The front idler of a rubber track turns on a fixed axle held in a fork.

- The fork's arms are 96 mm apart inside. Each has a 13 mm hole for an M12 screw that enters the axle's end by 17 mm.
- Two ball bearings, 20 x 47 x 14 mm, carry the idler. Their inner rings sit tight on the axle.
- Between each bearing and its fork arm stands a loose spacer, 15 mm long with a 20.5 mm bore, on which a seal runs.
- The belt pulls with up to 11 kN when the idler recoils, shared by the two bearings.
- Wet grit outside the seals.
- Quantity: 200 a year.

The axle is turned from C45 and zinc plated. The screws clamp arms, spacers and inner rings against its shoulder. For that the axle is 95.5 mm long, 0.25 mm short of the 96 mm stack at each end. A bearing's ring may be 0.12 mm narrower than 14 mm, so the arms would land on the ends of an axle as long as the stack, and the spacers would stay loose and let wet grit in beneath the seals. With two such rings the stack is 96 - 2 x 0.12 = 95.76 mm, still 0.26 mm longer than the axle.

The bearing seats are 20.01 mm over the zinc, for a light press. A layer of 8 µm adds 0.016 mm to the diameter, so they are turned to 19.994 mm. The model shows the plated axle, with seats of 20.01 mm. Between them a 25 mm shoulder, 96 - 2 x (15 + 14) = 38 mm long, sets the bearings' distance. Half-millimetre chamfers lead the rings on.

Each end is tapped M12, 22 mm deep, which takes the screw's 17 mm. The thread weakens the seat, so I check there: 5.5 kN x 22 mm = 121 N m on a 20 mm section with a 12 mm hole gives about 180 MPa, which C45 bears.

The part in OpenSCAD (millimetres):

```openscad
// Idler axle.

$fn = 96;

PITCH = 1.75;  // ISO 261 coarse thread, M12
LEAD_IN = 0.5;  // chamfer on seats and shaft ends
TIGHT = 0.01;  // interference of a ball bearing's seats, over the zinc
WHEEL_BEARING = [20, 47, 14];  // 6204
AXLE_SHOULDER_D = 25;
SPACER_L = 15;
AXLE_SCREW = 12;
AXLE_TAP_DRILL = 10.2;
AXLE_THREAD_L = 22;
FORK_GAP = 96;
END_GAP = 0.25;  // from each end of the axle to its arm, so that the screws clamp spacers and rings
eps = 0.01;

length = FORK_GAP - 2 * END_GAP;
journal = WHEEL_BEARING[0] + TIGHT;

// Hole down the Z axis from the origin.
module drill(d, depth) {
    translate([0, 0, -depth])
        cylinder(d = d, h = depth + eps);
}

// Blind thread, drilled four pitches deeper.
module tap(d, core_d, depth) {
    drill(d, depth);
    drill(core_d, depth + 4 * PITCH);
}

// Shaft with chamfered ends.
module shaft(d, l, c) {
    hull() {
        cylinder(d = d, h = l - 2 * c, center = true);
        cylinder(d = d - 2 * c, h = l, center = true);
    }
}

difference() {
    union() {
        shaft(journal, length, LEAD_IN);
        cylinder(d = AXLE_SHOULDER_D, h = FORK_GAP - 2 * (SPACER_L + WHEEL_BEARING[2]), center = true);
    }
    for (a = [0, 180])
        rotate([a, 0, 0])
            translate([0, 0, length / 2])
                tap(AXLE_SCREW, AXLE_TAP_DRILL, AXLE_THREAD_L);
}
```
